A dust bin in a robot vacuum has a hinged cover, and air must not leak in between the two. Design the seal.
- Datum: the cover's flat underside, outline 127.2 x 61.2 mm with 5.6 mm corners. Inside this edge a band 4.5 mm wide is free all round; ribs begin beyond it.
- The bin's rim lies 2.1 mm below the underside when shut. On it stands a bead 0.8 mm wide, its top 1.35 mm below the underside, and between 0.9 and 1.7 mm in from the cover's edge.
- The suction inside is up to 2,000 Pa.
- The cover has a hinge at one end and a single thumb latch at the other, so closing must take little force.
- Fine dust; opened every few days and rinsed at times.
- 100,000 a year.

Closing force decides this seal. A hinge and one latch cannot press hard, so it has to be soft, and only the narrow bead should squeeze it.

Closed-cell foam 2 mm thick just fits the 2.1 mm above the rim without touching it. The bead leaves 1.35 mm, a squeeze of a third. The bead is about 360 mm long and 0.8 mm wide, or 290 mm². With foam that resists with 20 kPa, the cover needs about 6 N. Squeezing a 4 mm band over its whole width would take some five times as much.

The foam is still 4 mm wide, to give the glue on the cover enough area and to let the bead wander a little. It follows the cover's edge, which makes it easy to place.

It is a flat ring, so it is cut from sheet on a steel-rule die.

The model, in OpenSCAD:

```openscad
// Bin gasket. Its upper face, z = 2, is glued to the cover's underside; the middle of its outline lies at x = 0, y = -13.

$fn = 96;

DECK = 68;
WELL_W = 132;
WELL_L = 66;
WELL_Y = -13;
WELL_R = 8;
WELL_DRAFT = 3;
SEAL_GAP = 2.2;
BIN_TOP = 64;
GASKET_T = 2;
GASKET_W = 4;

module rect(x0, x1, y0, y1, r) {
    translate([x0 + r, y0 + r])
        offset(r = r)
            square([x1 - x0 - 2 * r, y1 - y0 - 2 * r]);
}

// The inside of the well in the robot where the bin stands, grown by out; z is the height above the floor, not the gasket's own z.
module well_outline(out, z) {
    grow = out - (DECK - z) * tan(WELL_DRAFT);
    rect(-WELL_W / 2 - grow, WELL_W / 2 + grow,
         WELL_Y - WELL_L / 2 - grow, WELL_Y + WELL_L / 2 + grow,
         WELL_R + grow);
}

module gasket_outline() {
    difference() {
        well_outline(-SEAL_GAP, BIN_TOP);
        well_outline(-SEAL_GAP - GASKET_W, BIN_TOP);
    }
}

linear_extrude(height = GASKET_T)
    gasket_outline();
```
